A 9 V battery lies loose on a cradle in a pocket radio, and something on the removable back must keep it from rattling. Batteries of different makes are 15.5 to 17.5 mm thick, so the space between the battery and a shallow 21 by 13 mm seat in the back, with 2 mm corners, varies from 6.9 down to 4.9 mm. The push on the snap-fitted back must not pass 3 N, in dry use, on 200,000 radios a year.

The part has to follow a 2 mm spread in thickness with little change of force. A metal spring would do it but could reach the battery's terminals, so I choose soft open-cell polyurethane foam, cut on a steel-rule die.

At 8 mm thick it is squeezed 1.1 mm, or 14 %, by the thinnest battery and 3.1 mm, or 39 %, by the thickest. A 5 mm pad would not touch the thinnest at all.

The outline is 20 by 12 mm with 2 mm corners, which drops into the seat with 0.5 mm to spare all round. This foam resists with 8 kPa at 40 %, so the hardest push is 8 kPa × 240 mm², about 1.9 N. A firmer grade would soon pass the 3 N limit.

CAD program (OpenSCAD, mm):

```openscad
// Battery pad.

$fn = 96;

PAD_L = 20;
PAD_W = 12;
PAD_T = 8;
PAD_R = 2;

linear_extrude(height = PAD_T)
    offset(r = PAD_R)
        square([PAD_L - 2 * PAD_R, PAD_W - 2 * PAD_R], center = true);
```
